Eight iris blades pivot on this piece inside a microscope condenser. It stands in a 41 mm bore on a step whose inner diameter is 39 mm, and all heights are from that step: a ring that drives the blades turns on its top at 8.3 mm, and two M1.6 set screws reach it at 2.6 mm, 9° apart, at 171° and 180° counted anticlockwise from above, to hold it and fix its angle. The blades are 0.05 mm thick, lie up to five deep with 0.03 mm rivet heads, reach 18.8 mm from the axis, and hang on pins 1.5 mm in diameter and 1.5 mm long, equally spaced on a 30 mm circle, one of them at 178°. Light needs a 22 mm opening; 2,000 pieces a year are wanted.

The height sets the play of the ring above, so top and underside are held to 0.025 mm. The piece is turned from aluminium 6061-T6 and anodised.

It is a short cup, upside down. The 2 mm floor carries eight 1.6 mm holes, which give the 1.5 mm pins free rotation and their full length. Above the floor a recess 38.4 mm across and 0.5 mm deep houses the blades. Five layers take 0.25 mm, and the rest is room for rivet heads and flexing. The rim left outside the recess is the track for the ring.

Below the floor the piece is bored to 36 mm, leaving a skirt 2.5 mm thick that stands on the step. Two dimples, countersunk to 2 mm and drilled 1.2 mm deep, take the set screws' tips. They fix the angle, so a fitter needs no setting gauge.

The model, in build123d:

```python
"""Iris base."""

from build123d import *

FRONT = -98  # bearing of the middle of the travel of the lever that turns the ring above
EDGE = 0.3  # broken edges and lead-ins
PLAY = 0.08
END_PLAY = 0.1
ACTUATOR_END_PLAY = 0.2
DIAL_H = 6.4
HOUSING_H = 27.2
IRIS_BORE, IRIS_DEPTH = 41, 11.7
SIDE_SCREWS = (171, 180)
SIDE_SCREW_Z = 24.6
LIP_H = 1.2
BLADES = 8
OVERTRAVEL = 5  # the blades open so far past concentric, and close to 3 mm
PIN_CIRCLE = 30
PIN_HOLE = 1.6
APERTURE, BLADE_ROOM_D, BLADE_ROOM_H, BASE_FLOOR, BASE_SKIRT_BORE = 22, 38.4, 0.5, 2, 36  # five layers of blades at most
DIMPLE_D = 2
DIMPLE_DRILL = 1
DIMPLE_DEPTH = 1.2
ACTUATOR_RIM = 2
TRAVEL = 88


def radial(r, angle, z):
    """A place on a cylinder, with its z pointing outward."""
    return Rot(Z=angle) * Pos(r, 0, z) * Rot(Y=90)


def rims(part, *places):
    """The round edges about the z axis at each (diameter, height)."""
    return [e for e in part.edges().filter_by(GeomType.CIRCLE) for d, z in places
            if abs(2 * e.radius - d) + (e.arc_center - Vector(0, 0, z)).length < 0.001]


NECK_Z = DIAL_H + END_PLAY
SEAM_Z = NECK_Z + HOUSING_H
BASE_Z, ACTUATOR_Z = SEAM_Z - IRIS_DEPTH, SEAM_Z - LIP_H - ACTUATOR_END_PLAY - ACTUATOR_RIM
BASE_H = ACTUATOR_Z - BASE_Z
PIVOT_ANGLES = [FRONT - TRAVEL / 2 + OVERTRAVEL + 360 / BLADES * k for k in range(BLADES)]
UP = (Align.CENTER, Align.CENTER, Align.MIN)

with BuildPart() as base:
    Cylinder((IRIS_BORE - PLAY) / 2, BASE_H, align=UP)
    Cylinder(BASE_SKIRT_BORE / 2, BASE_H - BLADE_ROOM_H - BASE_FLOOR, align=UP, mode=Mode.SUBTRACT)
    with Locations((0, 0, BASE_H)):
        CounterBoreHole(APERTURE / 2, BLADE_ROOM_D / 2, BLADE_ROOM_H)
        with PolarLocations(PIN_CIRCLE / 2, BLADES, PIVOT_ANGLES[0]):
            Hole(PIN_HOLE / 2)
    chamfer(rims(base, (IRIS_BORE - PLAY, 0), (IRIS_BORE - PLAY, BASE_H)), EDGE)
    with Locations(*[radial((IRIS_BORE - PLAY) / 2, a, SIDE_SCREW_Z - BASE_Z) for a in SIDE_SCREWS]):
        CounterSinkHole(DIMPLE_DRILL / 2, DIMPLE_D / 2, DIMPLE_DEPTH, counter_sink_angle=90)

result = base.part
```
